The lowest rung of a ladder ends in a collar round each stile tube. This part carries that collar at its height on the tube.

- Tube: 68 mm outside, 1.2 mm wall, with four 10 mm holes at one height, at 45°, 135°, 225° and 315°. Nothing may stand into its bore, where a piston slides.
- Collar: it comes down over the part. Its pocket is 71.2 mm across at mid-height and 14 mm high, and the pocket's flat roof does the resting. The holes' centres lie 7 mm below that roof.
- At 0° a block on the collar, 11.5 mm wide, fills the pocket right up to the tube.
- Load: up to 1,420 N downward when a user stands beside the stile.
- Damp, outdoors; fitted without tools.

The yearly need is 100,000.

The tube's wall is too thin to thread and its bore must stay clear, so the load goes into the four holes. A split ring springs round the tube with a 9.8 mm peg in each, and the collar's pocket then keeps it shut, so it needs no other fastening. The pegs are 1 mm long, just short of the bore, and bear at 1,420 / (4 x 9.8 x 1) = 36 MPa. That suits PA6-GF30, injection moulded.

The ring is 1.5 mm thick and 14 mm high, which fills the pocket and gives the collar a ledge most of the way round. The split is 12 mm wide, so the collar's block passes through it. Both faces are drafted from the middle, where the mould parts.

The model, in CadQuery:

```python
"""Seat ring."""

from math import radians, tan
import cadquery as cq

DRAFT = 0.6
FIT = 0.1
BASE_D = 68
RING_GAP = 12
RING_PEG_L = 1
SEAT_H, SEAT_T, SEAT_HOLE, SEAT_PEGS = 14, 1.5, 10, (45, 135, 225, 315)  # the ring in the collar's pocket
SLOPE = tan(radians(DRAFT))


def band(inner, outer, height):
    """A ring that is drafted both ways from its middle."""
    half, thin = height / 2, height / 2 * SLOPE
    return (
        cq.Workplane("XZ")
        .polyline([(inner, 0), (inner + thin, -half), (outer - thin, -half), (outer, 0), (outer - thin, half), (inner + thin, half)])
        .close()
        .revolve(360, (0, 0), (0, 1))
    )


r = BASE_D / 2
height = SEAT_H
thickness = SEAT_T
pegs = SEAT_PEGS
hole = SEAT_HOLE

peg = cq.Workplane("YZ", origin=(r - hole / 2, 0, 0)).circle(hole / 2 - FIT).extrude(hole)
ring = cq.Workplane("XY")
for turn in pegs:
    ring = ring.union(peg.rotate((0, 0, 0), (0, 0, 1), turn))

result = (
    ring.intersect(band(r - RING_PEG_L, r + thickness / 2, height))
    .union(band(r, r + thickness, height))
    .cut(cq.Workplane("XY", origin=(r, 0, 0)).box(r, RING_GAP, height))
)
```
